Needed 20,000 times a year, this piece closes the back of a servo motor, carries the rear bearing and gives the encoder and its cover their seats. From the housing's rear face, positive to the rear, it enters a Ø122 bore, keeps within the housing's outline, 130 mm square with 84 mm faces and recessed corners, and is held by M5 bolts at (34, 56.5) and every quarter turn; it takes a 47 × 14 mm bearing from −9 to 5 with a 1.8 mm wave washer behind it, which must be free to slide as the shaft grows, and lets a Ø20 shaft step end at 6 and a Ø14 tail run on to the encoder. At 12 mm stand the encoder's feet, out to Ø66 with three M3 screws on a 59 mm circle from 30°, and a cover with a Ø74 bore 6 mm deep and four M4 screws on a 91 mm circle from 56°, both counted from x toward y; the bearing brings 330 N across, the coils' board and its header fill the room outside Ø74 forward of −7.4, and the whole must keep to IP65.

Two spigots, a bearing boss and seven threads on one plate make this a die casting in A380, finished in two chuckings.

- **Sliding bearing:** the bore is Ø47.02, so the outer ring can move. Its floor at 6.8 mm leaves exactly the wave washer's 1.8 mm.
- **Boss:** Ø56 at its end gives 4.5 mm of wall round the bearing and stays well inside the board. It reaches to −10, so the bearing is held over its full width.
- **Sealing:** each spigot has an O-ring groove. The cover's screws lie outside its O-ring, so their M4 threads are blind, in bosses that reach down to −1.
- **Encoder:** a turned well of Ø67 inside the cover's spigot gives the feet a flat seat.
- **Casting:** a 4 mm web, four ribs and cored side pockets keep the walls even. The M5 heads sink into pockets 6 mm deep.

The part in FreeCAD (millimetres):

```python
"""Rear shield."""

import FreeCAD as App
import Part
from FreeCAD import Vector
from math import cos, radians, sin, sqrt, tan

FRAME = 130
FLANGE_T = 14
HOUSING_L = 139
SHIELD_T = 12
HOUSING_AT = FLANGE_T
SHIELD_AT = HOUSING_AT + HOUSING_L
STOCK = 0.5  # on machined faces of the die castings
DRAFT_OUT = 1.5
DRAFT_BORE = 2.5
DRAFT_IN = 4
DRAFT_SHORT = 5
CAST_R, WEB_T, RIB_T, LEAD_IN = 1.5, 4, 4, 0.5
SPIGOT_PLAY, SPIGOT_L = 0.08, 6
RING_GROOVE_W = 2.6
RING_GROOVE_DEPTH = 1.6
RING_GROOVE_AT = 1.5
CLEAR = {3: 3.4, 4: 4.5, 5: 5.5, 6: 6.6}  # ISO 273 clearance holes
PITCH = {3: 0.5, 4: 0.7, 5: 0.8, 6: 1.0}
POCKET_D, INNER_RIB_H = 114, 7  # room for the coil ends
SIDE_POCKET_R = 59.5
SIDE_POCKET_RIM = 3
SIDE_POCKET_FROM = 12
SHIELD_POCKETS = (38.5, 26)
POCKET_FLOOR_R = 0.5
BOLT_XY = (34, 56.5)
BOLT_POCKET_D = 9.5
BOLT_POCKET_DEPTH = 6
REAR_BEARING = (20, 47, 14)
REAR_BEARING_AT = 144
FLOAT_PLAY = 0.02
WAVE_H = 1.8
FACE_W = 84
CORNER_FOOT, CORNER_CROWN, CORNER_R = 49, 45.8, 40  # the round floor of a corner recess
SEAT_D = 122
REAR_BOSS_D, REAR_BOSS_END, REAR_THROAT_D = 56, -10, 24
COVER_SEAT_D = 74
COVER_SPIGOT_L = 5.5
ENCODER_WELL_D = 67
COVER_PCD = 91
COVER_SCREW_ANGLE = 56
COVER_THREAD_L = 8.5
MOUNT_SCREW_PCD = 59
MOUNT_SCREW_ANGLE = 30
MOUNT_THREAD_L = 7.5


def polar(r, angle):
    return r * cos(radians(angle)), r * sin(radians(angle))


def spun(point, angle):
    """A point, or a corner with its radius, turned about the axis."""
    c, s = polar(1, angle)
    return (point[0] * c - point[1] * s, point[0] * s + point[1] * c, *point[2:])


def all_round(corners, count=4):
    """The corners of one sector, repeated clockwise round the axis."""
    return [spun(c, -360 * k / count) for k in range(count) for c in corners]


def circle_of(d, count, first=0):
    return [polar(d / 2, first + 360 * k / count) for k in range(count)]


def lean(depth, angle):
    return depth * tan(radians(angle))


def outline(corners):
    """A closed wire through corners (x, y) or (x, y, radius)."""
    points, bends = [Vector(c[0], c[1], 0) for c in corners], []
    for k, p in enumerate(points):
        if len(corners[k]) == 2:
            bends.append((p, None, p))
            continue
        r = corners[k][2]
        back = (points[k - 1] - p).normalize()
        on = (points[(k + 1) % len(points)] - p).normalize()
        half = back.getAngle(on) / 2
        bends.append((p + back * (r / tan(half)), p + (back + on).normalize() * (r / sin(half) - r), p + on * (r / tan(half))))
    edges = []
    for k, (start, middle, end) in enumerate(bends):
        if (start - bends[k - 1][2]).Length > 1e-6:
            edges.append(Part.LineSegment(bends[k - 1][2], start).toShape())
        if middle is not None:
            edges.append(Part.Arc(start, middle, end).toShape())
    return Part.Wire(edges)


def inset(corners, d):
    """Clockwise corners moved inward by d, their bends kept concentric."""
    moved = []
    for k, c in enumerate(corners):
        before, after = corners[k - 1], corners[(k + 1) % len(corners)]
        a = Vector(c[0] - before[0], c[1] - before[1], 0).normalize()
        b = Vector(after[0] - c[0], after[1] - c[1], 0).normalize()
        step = d / (1 + a.dot(b))
        grow = d if a.cross(b).z > 0 else -d
        moved.append((c[0] + (a.y + b.y) * step, c[1] - (a.x + b.x) * step, *[r + grow for r in c[2:]]))
    return moved


def tapered(corners, z0, z1, draft):
    """A solid on clockwise corners at z0 that narrows toward z1."""
    foot = outline(corners).translated(Vector(0, 0, z0))
    top = outline(inset(corners, lean(abs(z1 - z0), draft))).translated(Vector(0, 0, z1))
    return Part.makeLoft([foot, top], True, True)


def revolved(corners):
    """Half a section through the axis, from corners (radius, z), revolved."""
    face = Part.Face(outline(corners)).rotated(Vector(0, 0, 0), Vector(1, 0, 0), 90)
    return face.revolve(Vector(0, 0, 0), Vector(0, 0, 1), 360)


def cone(d, z0, z1, draft):
    """A boss or core pin that is d across at z0 and narrows toward z1."""
    h = abs(z1 - z0)
    return Part.makeCone(d / 2, d / 2 - lean(h, draft), h, Vector(0, 0, z0), Vector(0, 0, (z1 - z0) / h))


def boss(d, floor, top):
    """A cast boss that is d across at its top, with draft and a fillet at its foot."""
    foot, sunk = d / 2 + lean(abs(top - floor), DRAFT_BORE), floor - (top - floor) / abs(top - floor)
    return revolved([(0, sunk), (foot + 2, sunk), (foot + 2, floor), (foot, floor, CAST_R), (d / 2, top), (0, top)])


def tapped(size, depth):
    """A blind tapped hole, down from z = 0: the thread, three more pitches of its core, and the drill's point."""
    core, floor = (size - PITCH[size]) / 2, -depth - 3 * PITCH[size]
    return revolved([(0, 0), (size / 2, 0), (size / 2, -depth), (core, -depth), (core, floor), (0, floor - lean(core, 20))])


def spigot_cut(d, length, face, way):
    """What the lathe takes from round a spigot that stands on a face and points along way: with O-ring groove and lead-in."""
    r, root = (d - SPIGOT_PLAY) / 2, d / 2 - RING_GROOVE_DEPTH
    near, far = RING_GROOVE_AT, RING_GROOVE_AT + RING_GROOVE_W
    corners = [(r, 0), (r, near), (root, near), (root, far), (r, far), (r, length - LEAD_IN), (r - LEAD_IN, length), (r - 6, length), (r - 6, length + 1), (FRAME, length + 1), (FRAME, 0)]
    return revolved([(x, face + way * z) for x, z in corners])


def at(shape, points, z=0):
    """Copies of a shape at points (x, y)."""
    return [shape.translated(Vector(x, y, z)) for x, y in points]


BOLTS = all_round([BOLT_XY])
COVER_SCREWS = circle_of(COVER_PCD, 4, COVER_SCREW_ANGLE)
MOUNT_SCREWS = circle_of(MOUNT_SCREW_PCD, 3, MOUNT_SCREW_ANGLE)
REAR_BEARING_END = REAR_BEARING_AT + REAR_BEARING[2]
REAR_FLOOR = REAR_BEARING_END + WAVE_H - SHIELD_AT


def pocket_outline(way, end, d, z):
    """The rounded outline of a side pocket, moved inward by d, at height z."""
    r, wall = CAST_R - d, SIDE_POCKET_R + d
    near, far = SIDE_POCKET_FROM + CAST_R, end - CAST_R
    top = FRAME / 2 - SIDE_POCKET_RIM - CAST_R
    reach = SIDE_POCKET_R + CAST_R
    first = Vector(way * near, sqrt(reach ** 2 - near ** 2), 0)
    last = Vector(way * far, sqrt(reach ** 2 - far ** 2), 0)
    out, up = Vector(way, 0, 0), Vector(0, 1, 0)
    # Centre of each bend, and the directions to its two ends
    bends = [
        (first, first * (-1 / reach), out * -1),
        (Vector(way * near, top, 0), out * -1, up),
        (Vector(way * far, top, 0), up, out),
        (last, out, last * (-1 / reach)),
    ]
    edges = []
    for k, (c, u, v) in enumerate(bends):
        if k > 0:
            before = bends[k - 1]
            edges.append(Part.LineSegment(before[0] + before[2] * r, c + u * r).toShape())
        edges.append(Part.Arc(c + u * r, c + (u + v).normalize() * r, c + v * r).toShape())
    edges.append(Part.Arc(last * (wall / reach), (first + last).normalize() * wall, first * (wall / reach)).toShape())
    return Part.Wire(edges).translated(Vector(0, 0, z))


def side_pockets(ends, mouth, floor):
    """The cores of pockets between the round wall and the straight rim, two on each side."""
    cores = []
    for way, end in zip((-1, 1), ends):
        core = Part.makeLoft([pocket_outline(way, end, 0, mouth), pocket_outline(way, end, lean(mouth - floor, DRAFT_IN), floor)], True, True)
        core = core.makeFillet(POCKET_FLOOR_R, [e for e in core.Edges if abs(e.CenterOfMass.z - floor) < 0.01])
        cores += [core.rotated(Vector(0, 0, 0), Vector(0, 0, 1), 90 * k) for k in range(4)]
    return cores


def shield_corners():
    top, side = FRAME / 2, FACE_W / 2
    return all_round([(-side, CORNER_FOOT, 1), (-side, top, CAST_R), (side, top, CAST_R), (side, CORNER_FOOT, 1), (CORNER_CROWN, CORNER_CROWN, CORNER_R)])


def rear_shield_casting():
    back, rim, floor, boss_end = SHIELD_T + STOCK, -SPIGOT_L - STOCK, SHIELD_T - WEB_T, REAR_BOSS_END - STOCK
    ring_top = back + COVER_SPIGOT_L
    casting = tapered(shield_corners(), -STOCK, back, DRAFT_OUT)
    casting = casting.fuse(cone(SEAT_D + 3 * STOCK, -STOCK, rim, DRAFT_IN))
    casting = casting.cut(revolved([(0, rim), (0, floor), (POCKET_D / 2 - lean(floor - rim, DRAFT_IN), floor, CAST_R), (POCKET_D / 2, rim)]))
    # Ring that carries the encoder cover
    casting = casting.fuse(cone(COVER_SEAT_D + 3 * STOCK, back, ring_top, DRAFT_IN))
    casting = casting.cut(cone(ENCODER_WELL_D - STOCK, ring_top, back, DRAFT_SHORT))
    # Bearing boss, screw bosses and ribs
    bosses = [boss(REAR_BOSS_D, floor, boss_end)]
    bosses += at(cone(10, floor, -1, DRAFT_IN), COVER_SCREWS)
    bosses += at(cone(8, floor, 1, DRAFT_IN), MOUNT_SCREWS)
    middle, half = (REAR_BOSS_D + POCKET_D) / 4, ((POCKET_D - REAR_BOSS_D) / 2 + 3) / 2
    rib = [(middle - half, -RIB_T / 2), (middle - half, RIB_T / 2), (middle + half, RIB_T / 2), (middle + half, -RIB_T / 2)]
    for k in range(4):
        corners = [spun(c, COVER_SCREW_ANGLE + 90 * k) for c in rib]
        bosses.append(tapered(corners, floor, floor + 1 - INNER_RIB_H, DRAFT_SHORT))
    for part in bosses:
        casting = casting.fuse(part)
    casting = casting.removeSplitter()
    # Cored: bearing bore, shaft hole, bolt pockets and side pockets
    casting = casting.cut(cone(REAR_BEARING[1] - STOCK, boss_end, REAR_FLOOR - STOCK, DRAFT_BORE))
    casting = casting.cut(cone(REAR_THROAT_D - STOCK, REAR_FLOOR - STOCK, back, DRAFT_SHORT))
    casting = casting.cut(at(cone(BOLT_POCKET_D + 1, back, SHIELD_T - BOLT_POCKET_DEPTH, DRAFT_IN), BOLTS))
    return casting.cut(side_pockets(SHIELD_POCKETS, back, WEB_T))


bore, throat, well, ring_top = (REAR_BEARING[1] + FLOAT_PLAY) / 2, REAR_THROAT_D / 2, ENCODER_WELL_D / 2, SHIELD_T + COVER_SPIGOT_L
shield = rear_shield_casting()
shield = shield.cut(spigot_cut(SEAT_D, SPIGOT_L, 0, -1))
shield = shield.cut(spigot_cut(COVER_SEAT_D, COVER_SPIGOT_L, SHIELD_T, 1))
# Bearing bore, shaft hole and seat of the encoder
shield = shield.cut(revolved([(0, REAR_BOSS_END - 1), (REAR_BOSS_D, REAR_BOSS_END - 1), (REAR_BOSS_D, REAR_BOSS_END), (bore + LEAD_IN, REAR_BOSS_END), (bore, REAR_BOSS_END + LEAD_IN), (bore, REAR_FLOOR),
                              (throat, REAR_FLOOR), (throat, SHIELD_T - LEAD_IN), (throat + LEAD_IN, SHIELD_T), (well, SHIELD_T), (well, ring_top), (0, ring_top)]))
shield = shield.cut(at(Part.makeCylinder(CLEAR[5] / 2, 3 * SHIELD_T), BOLTS, -SHIELD_T))
shield = shield.cut(at(tapped(4, COVER_THREAD_L), COVER_SCREWS, SHIELD_T))
shield = shield.cut(at(tapped(3, MOUNT_THREAD_L), MOUNT_SCREWS, SHIELD_T))

result = shield
Part.show(result)
```
